Low in the bow of an underwater robot a gap is left, and we want lift from it: as much as fits, down to 500 m. The datum is the inner face of the bow plate, on the vehicle's centre line and at its mid-height. The gap runs from 115 below the datum, where a water sampler ends, to a deck 160 below it. Battery tubes leave 43.5 to each side, and a cable crosses 85 aft of the plate. Another cable, 6 mm thick, slants over the gap's upper starboard corner: 40 aft of the plate its middle lies 41 to starboard and 115 below the datum. The plate is 15 mm thick and has two M5 threads through it, 20 to each side and 137.5 below the datum. Three such pieces a year are enough.

Lift at 4.9 MPa calls for syntactic foam; I take a grade of 300 kg/m³ rated for 500 m. The gap is a plain box, so the piece is a plain block, routed and then sealed against soaking: 80 wide, 41 high and 78 long. That leaves 2 mm to the sampler and to the deck, 3.5 to each battery tube and, with washers and screw heads on, about 1 to the cable. The four edges that run aft are rounded to 16 mm, which leaves 5 to the cable over the upper starboard one; left square, that edge would run 1 mm into it.

Two 6.6 mm holes run the full length for long M5 screws, loose enough that the foam needn't match the plate's threads closely. Wide washers spread the pull over the soft face.

The volume is about 0.23 litres after corners and holes, so it lifts 0.23 × 0.7 × 9.81 = 1.6 N. That is small, but it sits low in the bow, where the heavy instruments are.

CAD program (build123d, mm):

```python
"""Bow float, drawn from the datum on the bow plate: x to starboard, y up, z aft."""

from collections import namedtuple
from math import radians, tan
from build123d import *

Float = namedtuple("Float", "x y length width height screws sink", defaults=(0,))
BOW_FLOAT = Float(0, -137.5, 80, 41, 78, [(s * 20, -137.5) for s in (-1, 1)])  # under the sampler
WASHER_SINK = 16
PITCH = {2.5: 0.45, 3: 0.5, 4: 0.7, 5: 0.8, 6: 1, 8: 1.25, 10: 1.5, 12: 1.5, 14: 1.5, 16: 1.5}
CLEAR = {3: 3.4, 4: 4.5, 4.2: 4.5, 5: 5.5, 6: 6.6, 8: 9}
Z = Vector(0, 0, 1)


def at(origin, z_dir, x_dir=None):
    return Plane(origin=origin, x_dir=x_dir, z_dir=z_dir).location


Bore = namedtuple("Bore", "at along d depth tap blind sink sink_depth cone", defaults=(False, False, 0, 0, False))


def cutter(b):
    """The room of one bore; a blind thread is drilled two pitches deeper and ends in the drill's point."""
    r, drill = b.d / 2, (b.d - PITCH[b.d]) / 2 if b.tap else b.d / 2
    points = [(0, -1), (b.sink / 2 or r, -1)]
    if b.sink:
        points += [(b.sink / 2, 0), (r, b.sink / 2 - r)] if b.cone else [(b.sink / 2, b.sink_depth), (r, b.sink_depth)]
    if not b.blind:
        points += [(r, b.depth + 1), (0, b.depth + 1)]
    else:
        end = b.depth + 2 * PITCH[b.d] if b.tap else b.depth
        points += [(r, b.depth), (drill, b.depth)] * b.tap + [(drill, end), (0, end + drill / tan(radians(59)))]
    return Solid.revolve(Face(Wire.make_polygon([(p, 0, q) for p, q in points])), 360, Axis.Z).moved(at(b.at, b.along))


def drill(bores):
    add([cutter(b) for b in bores], mode=Mode.SUBTRACT)


def window(x, y, length, width, corner):
    with BuildSketch() as outline:
        with Locations((x, y)):
            RectangleRounded(length, width, corner)
    return outline.sketch


def float_bolts(size):
    return [Bore(Vector(x, y, size.height), -Z, CLEAR[6], size.height, sink=WASHER_SINK * bool(size.sink), sink_depth=size.sink) for x, y in size.screws]


def float_outline(size):
    return window(size.x, size.y, size.length, size.width, 16)


size = BOW_FLOAT
outline = float_outline(BOW_FLOAT)
pockets = ()
depth = 0

with BuildPart() as body:
    extrude(outline, amount=size.height)
    for pocket in pockets:
        extrude(pocket, amount=depth, mode=Mode.SUBTRACT)
    drill(float_bolts(size))

result = body.part
```
